Three 1300 W, 220 V heaters of an oven are wired as a star. This part joins one terminal of each, and the neutral lead is fixed at its middle.

- The heaters have six M4 studs in one row at 38 mm pitch. Join every second one, so at 76 mm pitch.
- The other three studs carry the phases. Each has a washer of 9 mm diameter, and its lead runs downward.
- Each stud stands 11 mm out from a flat seat of 8 mm diameter, and must also take a nut and a lock nut; the middle one takes the neutral's ring terminal too.
- The studs may be a few tenths of a millimetre out of place.
- Earthed sheet lies 36 mm above and below the row.
- Current: 5.9 A from each heater, and up to 5.9 A in the neutral if one fails.
- The place is warm and dry, beside the oven's insulated wall.
- Yearly need: 1,200.

A straight strip along the studs would touch the phases between them. So the bar is a comb: a 10 mm wide back runs 16 mm above the row, and three teeth come down to the neutral studs. The back's lower edge is 11 mm above the phase studs, which leaves 6.5 mm to their washers. Upward is the free side, since the leads go down. The top edge at 21 mm stays at least 15 mm from the earthed sheet.

The eyes are 5 mm for M4 studs, so each can be 0.5 mm out. Beside an eye the section is (10 - 5) x 1 = 5 mm², and 5.9 A gives 1.2 A/mm², which hardly warms it.

I use 1 mm brass, laser cut flat, with 3 mm corner radii. Nickel plating keeps the contact faces from oxidising in the warmth. At 1 mm the bar leaves ample stud for the ring terminal and both nuts.

The part in CadQuery (millimetres):

```python
"""Star bar. Joins one terminal of a bank's three heaters, and passes clear of the others. Origin: under the middle eye"""

import cadquery as cq

HEATER_SPAN = 38
HEATER_PITCH = 2 * HEATER_SPAN
STAR_BAR, STAR_BAR_W, STAR_BAR_OFFSET = 1, 10, 16

teeth = (
    cq.Workplane("XY", origin=(0, STAR_BAR_OFFSET / 2, 0))
    .rarray(HEATER_PITCH, 1, 3, 1)
    .rect(STAR_BAR_W, STAR_BAR_OFFSET + STAR_BAR_W)
    .extrude(STAR_BAR)
)

bar = (
    cq.Workplane("XY", origin=(0, STAR_BAR_OFFSET, 0))
    .rect(2 * HEATER_PITCH + STAR_BAR_W, STAR_BAR_W)
    .extrude(STAR_BAR)
    .union(teeth)
    .edges("|Z")
    .fillet(3)
    .faces(">Z")
    .workplane(origin=(0, 0, 0))
    .rarray(HEATER_PITCH, 1, 3, 1)
    .hole(2 * 2.5)
)

result = bar
```
